A machine cabinet needs horizontal members along its front and rear, at top and bottom. Forty are needed a year, all alike.

- Each spans 960 mm between two corner posts. The posts are 40 mm square with an 8 mm slot down each face that holds an M8 button head.
- A 40 mm square upright meets each member at mid-length. On the upper members a cross member also meets there, from the side.
- Both of these carry an M8 button screw in their end. Its head is held in this member, and a 5 mm key must reach it from the far side.
- A deck and sheet panels are fixed along the faces, at places that may change.
- Each upper member carries about 850 N, spread evenly.
- Indoors, oil mist.

Panels and deck must fix anywhere, so this is a length of 40 x 40 mm slotted profile, the same size as the posts. It is sawn to 960 mm and anodised.

The profile's 6.8 mm core is tapped M8 at both ends, 18 mm deep. An M8 x 20 screw with its head behind the post's 4.5 mm slot lip then has 15.5 mm of thread and does not bottom.

At mid-length two 7.5 mm holes cross right through the section. Each lets the 5 mm key reach a screw head in the opposite slot, one for the upright and one for the cross member. The lower members need only one of them, but one drilling pattern keeps all forty alike.

Strength does not govern. The upright halves the span to 460 mm, which carries 425 N: 425 x 460 / 8 = 24 N m. On a section modulus of about 5,600 mm³ that is 4 MPa.

The part in build123d (millimetres):

```python
"""Long rail."""

from functools import cache
from build123d import *

RIGHT = (1, 0, 0)
BACK = (0, 1, 0)
BOTH = (-1, 1)
CUT = Mode.SUBTRACT
PITCH = {3: 0.5, 4: 0.7, 5: 0.8, 6: 1, 8: 1.25, 16: 2}
DECK_L = 1040
PROFILE, PROFILE_R, PROFILE_CORE, KEY_HOLE = 40, 3, 6.8, 7.5  # 40 x 40 profile, slot 8
SLOT_W, SLOT_LIP, SLOT_ROOM, SLOT_SHOULDER, SLOT_DEPTH = 8.2, 4.5, 20.5, 7, 12.5
PROFILE_VOID, PROFILE_VOID_PITCH = 5.5, 30
RAIL_THREAD = 18
LONG_L = DECK_L - 2 * PROFILE


def aim(points, way):
    """Places at the points, with z along the way."""
    return [Plane(point, z_dir=way).location for point in points]


def bore(d, points, way, depth):
    """Holes into the face that looks along the way."""
    with Locations(*aim(points, way)):
        Cylinder(d / 2, depth, align=(Align.CENTER, Align.CENTER, Align.MAX), mode=CUT)


def tapped(m, points, way, depth, blind=False):
    bore(m, points, way, depth)
    if blind:
        bore(round(m - PITCH[m] + 0.01, 1), points, way, depth + 3 * PITCH[m])


@cache
def profile_section():
    face, floor = PROFILE / 2, SLOT_ROOM / 2 - SLOT_DEPTH + SLOT_SHOULDER
    half = [(face, SLOT_W / 2), (face - SLOT_LIP, SLOT_W / 2), (face - SLOT_LIP, SLOT_ROOM / 2), (face - SLOT_SHOULDER, SLOT_ROOM / 2), (face - SLOT_DEPTH, floor)]
    with BuildSketch() as section:
        RectangleRounded(PROFILE, PROFILE, PROFILE_R)
        with PolarLocations(0, 4):
            Polygon(*half, *[(u, -v) for u, v in half[::-1]], align=None, mode=CUT)
        Circle(PROFILE_CORE / 2, mode=CUT)
        with GridLocations(PROFILE_VOID_PITCH, PROFILE_VOID_PITCH, 2, 2):
            Rectangle(PROFILE_VOID, PROFILE_VOID, mode=CUT)
    return section.sketch


def frame_member(length, key_holes=(), thread=RAIL_THREAD):
    """A length of profile about its middle, tapped at both ends; the key holes reach the screws of the members that meet it."""
    with BuildPart() as member:
        extrude(profile_section(), amount=length / 2, both=True)
        for side in BOTH:
            tapped(8, [(0, 0, side * length / 2)], (0, 0, side), thread)
        for z in key_holes:
            bore(KEY_HOLE, [(PROFILE / 2, 0, z)], RIGHT, PROFILE)
            bore(KEY_HOLE, [(0, PROFILE / 2, z)], BACK, PROFILE)
    return member.part


@cache
def make_long_rail():
    return frame_member(LONG_L, [0])


result = make_long_rail()
```
